A quadcopter's battery rides on the roof of its body; this part is that roof. Datum: craft centre on the roof's underside, nose toward -y.

- Standoffs, M3, below: (±13.5, -76), (±13.5, 81), (±15, ±27).
- Battery, 205 g, 40 mm wide, from y = -28 to 54, on a glued rubber pad 20 mm wide from y = -18 to 44. A 20 mm strap centred on y = 13.8 passes under the roof and must not creep aft.
- Two camera cheeks, 2 mm thick, at x = ±10.5, with tabs 9.9 mm long and 1.8 mm high about y = -56.
- The camera tilts about y = -64, 13.5 mm below the datum. Its 14 mm barrel reaches 15 mm forward and swings up to 45°.
- An antenna holder 14.6 mm wide rises through the roof on the centre line, aft of y = 74.
- A 5 W video transmitter lies below, from y = 46 to 72, and needs air.
- 3,000 a year; low mass; dry outdoor use.

The roof mostly spreads the battery's weight over eight standoffs, so 2 mm 7075-T6 sheet, routed flat, is enough, and much of it can be cut away. Under and beside the pad, six triangular windows leave diagonal ribs and a 3 mm centre rib, which brace the plate in its own plane and still give the glue something to hold.

Two open notches, each 16 mm wide, settle the ends. The front one reaches back to y = -66 and gives the 14 mm barrel at least 1 mm at each side as it swings up. The rear one starts at y = 53. It passes the antenna holder with at least 0.7 mm at each side and leaves nearly half of the transmitter open to the air.

Between y = -19 and 24 the plate narrows to 34 mm. Just behind the strap it widens to 39 mm, and that shoulder stops the strap from creeping aft.

CAD program (CadQuery, mm):

```python
"""Top plate."""

import math

import cadquery as cq

SIDES = (-1, 1)
PLATE_T, CHEEK_T = 2, 2
POST_X, NOSE_Y, TAIL_Y = 13.5, -76, 81  # the standoffs at both ends
ROOT_POST = (15, 27)  # the four standoffs nearest the middle, mirrored in x and y
M3_HOLE = 3.2
CAMERA_W = 19
CHEEK_X = (CAMERA_W + CHEEK_T) / 2
TAB_Y = -56
TAB_SLOT = 2.1
TAB_SLOT_L = 9.4
END_LOBE = [(-7, 1, 3), (-4.5, 4.5, 2.5), (4.5, 4.5, 4.4), (4.5, -3, 4)]
NOSE_LOBE = [(POST_X + x, NOSE_Y - y, r) for x, y, r in END_LOBE]
TAIL_LOBE = [(POST_X + x, TAIL_Y + y, r) for x, y, r in reversed(END_LOBE)]
TOP_EDGE = [(8, -66, 6), (8, -80.5, 2), *NOSE_LOBE[2:], (15, -69, 6), (15, -36, 8), (19.5, -30, 4), (19.5, -24, 4), (17, -19, 5),
            (17, 24, 2), (19.5, 26, 2), (19.5, 31, 3), (14.5, 39, 8), (14.5, 73, 5), *TAIL_LOBE[:2], (8, 85.5, 2), (8, 53, 5)]
TOP_WINDOWS = [[(7, -62.5, 2), (7, -48, 2)], [(7.5, -45, 2), (11, -28, 2)], [(11, 29, 2), (10, 40, 2)], [(9.5, 43.5, 2), (9.5, 50, 2)]]
TOP_LATTICE = [[(2, -25, 1.5), (13, -22, 1.5), (13, -3, 1.5)], [(1.5, -20.5, 1.5), (12, 0, 1.5), (1.5, 20.5, 1.5)], [(13, 3, 1.5), (13, 22, 1.5), (2, 25, 1.5)]]


def mirrored(x, y):
    return [(i * x, j * y) for j in SIDES for i in SIDES]


def pair(x, y):
    return [(i * x, y) for i in SIDES]


END_POSTS = pair(POST_X, NOSE_Y) + pair(POST_X, TAIL_Y)
ROOT_POSTS = mirrored(*ROOT_POST)


def outline(corners):
    """A plate inside corners (x, y, radius)."""
    points = [cq.Vector(x, y, 0) for x, y, _ in corners]
    profile = cq.Workplane("XY")
    for i, (_, _, r) in enumerate(corners):
        corner = points[i]
        back = (points[i - 1] - corner).normalized()
        ahead = (points[(i + 1) % len(points)] - corner).normalized()
        half_angle = back.getAngle(ahead) / 2
        setback = r / math.tan(half_angle)
        start = corner + back * setback
        middle = corner + (back + ahead).normalized() * (r / math.sin(half_angle) - r)
        end = corner + ahead * setback
        profile = profile.lineTo(start.x, start.y) if i else profile.moveTo(start.x, start.y)
        profile = profile.threePointArc((middle.x, middle.y), (end.x, end.y))
    return profile.close().extrude(PLATE_T)


def other_side(corners):
    return [(-x, y, r) for x, y, r in reversed(corners)]


def symmetric(half):
    return outline(half + other_side(half))


plate = symmetric(TOP_EDGE)
for half in TOP_WINDOWS:
    plate = plate.cut(symmetric(half))
for window in TOP_LATTICE:
    plate = plate.cut(outline(window)).cut(outline(other_side(window)))

plate = (
    plate.pushPoints(pair(CHEEK_X, TAB_Y))
    .slot2D(TAB_SLOT_L + TAB_SLOT, TAB_SLOT, 90)
    .cutThruAll()
    .pushPoints(END_POSTS + ROOT_POSTS)
    .circle(M3_HOLE / 2)
    .cutThruAll()
)

result = plate
```
